The shaft takes torque from a gearbox's last wheel to wheels pinned on by the customer. Datum: the mounting face; minus is forward.

- Customer: 6 mm across, tip at −94 mm, two parallel 3 mm cross holes for spring pins at −91 and −19 mm.
- Front bush: 6 mm bore, −3.9 to 6.1 mm.
- Last wheel: 5 mm bore, 4 mm wide, from 6.75 mm, pushed on from behind.
- Rear bush: 3 mm bore, thrust face at 18.3 mm, end at 22.3 mm. A wall follows at 22.6 mm.
- A 0.5 mm shim goes before the wheel and another before the rear bush; end float is 0.3 mm in all.
- A snap ring of 0.8 mm wire, 5.2 mm inside, at −5.8 mm.
- Loads: 1.2 N m; 10 N sideways at the outer hole; 50 N along, both ways. At rest, a hand may push 50 N sideways at the tip.
- 64 rpm, both directions, indoors. 50,000 a year.

The hand at the tip decides the material. At the inner cross hole it gives 50 N × 75 mm = 3.75 N m. With the hole in line with the push, the section modulus left is about 6 mm³, so the stress is about 620 MPa. Stainless 420, turned and then hardened to 48 HRC, stands that and does not rust indoors.

The diameters step down toward the back, so the wheel and the rear shim slide on from behind. The front is ground to 5.97 mm for its bush. The wheel's seat is knurled at 5.02 mm to carry the torque, with a shoulder before it. A 4.8 mm neck lets the wheel pass and ends in a thrust shoulder at 17.65 mm. With the shim, this leaves 0.15 mm of float at that end. The tail is 2.97 mm and stops 0.45 mm short of the wall.

A shallow round groove takes the snap ring. At their mouths the cross holes are opened to 3.3 mm along the shaft, which helps to lead the pins in.

CAD program (FreeCAD, mm):

```python
"""Output shaft. z = 0 lies in the mounting face. The wheel's seat is knurled. It is hardened, as a hand on the tip would bend a soft one at the inner cross hole."""

import FreeCAD as App
import Part
from FreeCAD import Vector

LENGTH = 150
BODY_L = 56
PRESS = 0.02
PLAY = 0.03  # running clearance, off the shaft
END_FLOAT = 0.3
EDGE = 0.2  # from the boss's front face back to the snap ring's middle
LEAD_IN = 0.3
PAD_AT = 4.5
PLATE_T = 1.2
CAGE_L = 16.5
POST_L = CAGE_L - 2 * PLATE_T
GEARS_AT = PAD_AT + PLATE_T
REAR_PLATE_AT = GEARS_AT + POST_L
WHEEL_W = (2, 2, 2.5, 4)
SHAFT_D = 6
REACH = LENGTH - BODY_L
SHAFT_CHAMFER = 0.4
CROSS_HOLE_D, CROSS_HOLE_SINK_D, CROSS_HOLES = 3, 3.3, (3, 75)  # from the tip, for 3 mm spring pins
SEAT_D, NECK_D, TAIL_D, TAIL_L = 5, 4.8, 3, 4.5
RING_BORE = 5.2
RING_GROOVE_R = 0.5
SHIM_T = 0.5  # DIN 988: the wheel's shim takes a pull on the shaft to the output bush, the tail's a push to the tail bush
BOSS_H = 6
BOSS_LIP_T = 2.1
BUSH_L = 10
TAIL_FLANGE_T = 1.5
BUSH_AT = BOSS_LIP_T - BOSS_H
RING_AT = EDGE - BOSS_H
OUTPUT_WHEEL_AT = BUSH_AT + BUSH_L + SHIM_T + END_FLOAT / 2
TAIL_BUSH_AT = REAR_PLATE_AT - TAIL_FLANGE_T
TAIL_AT = TAIL_BUSH_AT - SHIM_T - END_FLOAT / 2
SHAFT_END_AT = TAIL_AT + TAIL_L


def half_section(points):
    """Half a section (radius, z) for a revolve about z."""
    corners = [Vector(x, 0, z) for x, z in points]
    return Part.Face(Part.makePolygon(corners + corners[:1]))


r, seat, neck, tail = (SHAFT_D - PLAY) / 2, (SEAT_D + PRESS) / 2, NECK_D / 2, (TAIL_D - PLAY) / 2
seat_end = OUTPUT_WHEEL_AT + WHEEL_W[3]
shaft = half_section([(0, -REACH), (r - SHAFT_CHAMFER, -REACH), (r, SHAFT_CHAMFER - REACH), (r, OUTPUT_WHEEL_AT), (seat, OUTPUT_WHEEL_AT), (seat, seat_end),
                      (neck, seat_end + LEAD_IN), (neck, TAIL_AT), (tail, TAIL_AT), (tail, SHAFT_END_AT - LEAD_IN), (tail - LEAD_IN, SHAFT_END_AT), (0, SHAFT_END_AT)]
                     ).revolve(Vector(0, 0, 0), Vector(0, 0, 1), 360)
shaft = shaft.cut(Part.makeTorus(RING_BORE / 2 + RING_GROOVE_R, RING_GROOVE_R, Vector(0, 0, RING_AT)))

sink_r = CROSS_HOLE_SINK_D / 2 + SHAFT_D / 2 - r  # the 90 degree sinks start just outside the shaft
for from_tip in CROSS_HOLES:
    z = from_tip - REACH
    shaft = shaft.cut(Part.makeCylinder(CROSS_HOLE_D / 2, SHAFT_D, Vector(-SHAFT_D / 2, 0, z), Vector(1, 0, 0)))
    for side in (1, -1):
        shaft = shaft.cut(Part.makeCone(sink_r, 0, sink_r, Vector(side * SHAFT_D / 2, 0, z), Vector(-side, 0, 0)))

result = shaft.removeSplitter()
Part.show(result)
```
